- Carries a push on a kiosk's sheet-steel head across to its neck, and holds two speakers that sound downward.
- Datum: middle of the head floor's inner face; x across, y rearward.
- Side walls: 467 mm apart inside. The floor is 1.5 mm thick and folds up with a 1.5 mm inside radius.
- Neck: four M8 bolts at x ±75, y ±25, with 15 mm washers; a 40 mm hole for leads at the centre.
- Speakers: 60 mm across, centred at x ±165, y 6, with M3 ears 38 either side along x.
- Room: y -46 to 54, and 55 high. The screen is in front and the cover's screws behind.
- Load: 250 N rearward, 414 above the floor: 104 N·m into the bolts.
- Damp air, no direct rain.
- One per kiosk, 300 kiosks a year.

The bolt rows are only 50 mm apart, so 104 N·m puts about 1 kN on each of two bolts. The 1.5 mm floor alone would dish round them. A 2 mm DC01 channel over the floor spreads that force to both side walls. It is laser-cut, folded, welded in and coated with the head.

It is 94 mm wide with 40 mm sides, centred at y 6 in line with the speakers. That puts it between y -41 and 53, clear of screen and cover screws. The front bolt washers still lie 4.5 mm inside the flat part of the web.

The sides run the full 467 mm and are welded to the walls. The web stops 1.7 mm short at each end, to clear the floor's fold.

Two 52 mm ports let the sound through, and four 3 mm holes take pressed-in studs, so the speakers drop on from above.

CAD program (CadQuery, mm):

```python
"""Head stiffener. Takes a push on the head from its sides to the neck, and carries the speakers"""

import cadquery as cq

T = 1.5  # shells, doors and light brackets
T2 = 2
SEAM = 0.2
CLEAR = {3: 3.4, 4: 4.5, 5: 5.5, 8: 9, 10: 12}  # clearance holes by thread
NECK_GROMMET = 40
NECK_BOLTS = [(x, y) for x in (-75, 75) for y in (-25, 25)]  # M8
HEAD_W = 470
HEAD_STIFFENER, SPEAKER_PORT = (94, 40), 52
SPEAKER_X = 165
SPEAKER_Y = 6
SPEAKER_EAR = 38


def channel(t, length, w, h, ears=0):
    """A U-section along x, whose sides may run on past its web."""
    inner, outer = t, 2 * t  # bend radii
    section = (
        cq.Workplane("YZ")
        .moveTo(-w / 2, h)
        .lineTo(-w / 2, outer)
        .tangentArcPoint((outer, -outer))
        .lineTo(w / 2 - outer, 0)
        .tangentArcPoint((outer, outer))
        .lineTo(w / 2, h)
        .lineTo(w / 2 - t, h)
        .lineTo(w / 2 - t, outer)
        .tangentArcPoint((-inner, -inner))
        .lineTo(-w / 2 + outer, t)
        .tangentArcPoint((-inner, inner))
        .lineTo(-w / 2 + t, h)
        .close()
        .extrude(length / 2 + ears, both=True)
    )
    if not ears:
        return section
    # the web and its bends stop short of the ears
    ends = (
        cq.Workplane("XY")
        .pushPoints([(-length / 2 - ears, 0), (length / 2 + ears, 0)])
        .box(2 * ears, 2 * w, 2 * outer)
    )
    return section.cut(ends)


def stiffener_across(t, shell_w, section):
    """A channel from wall to wall: its web clears the shell's bends, and its sides set the walls apart and are welded to them."""
    return channel(t, shell_w - 4 * T - 2 * SEAM, *section, T + SEAM)


SPEAKERS = [(-SPEAKER_X, SPEAKER_Y), (SPEAKER_X, SPEAKER_Y)]
SPEAKER_STUDS = [(x + ear, y) for x, y in SPEAKERS for ear in (-SPEAKER_EAR, SPEAKER_EAR)]

result = (
    stiffener_across(T2, HEAD_W, HEAD_STIFFENER)
    .translate((0, SPEAKER_Y, 0))
    .copyWorkplane(cq.Workplane("XY"))
    .pushPoints([(0, 0)])
    .circle(NECK_GROMMET / 2)
    .cutThruAll()
    .pushPoints(NECK_BOLTS)
    .circle(CLEAR[8] / 2)
    .cutThruAll()
    .pushPoints(SPEAKERS)
    .circle(SPEAKER_PORT / 2)
    .cutThruAll()
    .pushPoints(SPEAKER_STUDS)
    .circle(3 / 2)
    .cutThruAll()
)
```
